- Holds a small plunger switch in a bore and lets its height be set by a screw.
- Bore: 9.5 mm, in hard anodised aluminium. Datum is its closed end; distances run toward the open end.
- Switch: M6×0.5 body 18 mm long, with a 5.3 mm cap, 4 mm long, at the wire end. The cap's end must sit 7 mm from the datum, the plunger end 29 mm.
- Its two wires leave toward the datum with a plug already fitted, 4 mm across corners.
- An M3 set screw comes through the closed end, 3.1 mm off the axis, and pushes the carrier.
- A coil spring, 8.4 mm outside and 7 mm inside, pushes back with about 4 N; its far end stands 27.6 mm from the datum and it needs 8.1 mm.
- Adjustment: 0.34 mm one way, 0.66 mm the other. 600 a year.

It is a sleeve that slides by tenths of a millimetre and must not stick, so I turn it from C360 brass, which taps cleanly and runs well on anodised aluminium.

The outside is 9.35 mm, 0.15 mm under the bore. A length of 17.5 mm keeps it straight, leaves the spring its 8.1 mm and stands 2 mm off the closed end, more than the adjustment takes.

The M6×0.5 thread is 10 mm deep, and 8.5 mm of it holds the switch. The bore behind it ends in a shoulder at 12.5 mm; the switch is tightened against this, which fixes its height without a nut.

From there a 4.4 mm hole lets the 4 mm plug through. The end wall round it is 5 mm thick and gives the off-centre set screw its face.

The model, in FreeCAD:

```python
"""Switch carrier.

z = 0 on the end that the spring presses, 19.5 mm from the bore's closed end; z runs toward the closed end.
"""

import FreeCAD as App
import Part
from FreeCAD import Vector

HEIGHT = 75
BODY_H = 40
SWITCH_BORE_TOP = 32
PLATE_T = 12
DISH_Z = 34
SWITCH_M = 6
SWITCH_PITCH = 0.5
SWITCH_L = 18
SWITCH_CAP_L = 4
PLUNGER_OUT = 2
CARRIER_D, CARRIER_L, CARRIER_THREAD, CARRIER_GAP, CARRIER_WIRE_D = 9.35, 17.5, 10, 2, 4.4
DISH_H = 2
Z_STEM = PLATE_T
Z_TOP = Z_STEM + HEIGHT
Z_JOINT = Z_TOP - BODY_H
Z_LOBES = Z_STEM + DISH_Z
Z_SWITCH = Z_LOBES + DISH_H + PLUNGER_OUT
Z_CARRIER = Z_JOINT + SWITCH_BORE_TOP - CARRIER_GAP - CARRIER_L
CARRIER_SHOULDER = Z_SWITCH + SWITCH_L + SWITCH_CAP_L - Z_CARRIER  # the switch is tightened against it

carrier = Part.makeCylinder(CARRIER_D / 2, CARRIER_L)
carrier = carrier.makeChamfer(0.3, [e for e in carrier.Edges if isinstance(e.Curve, Part.Circle)])
carrier = carrier.cut(Part.makeCylinder(SWITCH_M / 2, CARRIER_THREAD))
carrier = carrier.cut(Part.makeCylinder((SWITCH_M - SWITCH_PITCH) / 2, CARRIER_SHOULDER))
carrier = carrier.cut(Part.makeCylinder(CARRIER_WIRE_D / 2, CARRIER_L))

result = carrier.removeSplitter()
Part.show(result)
```
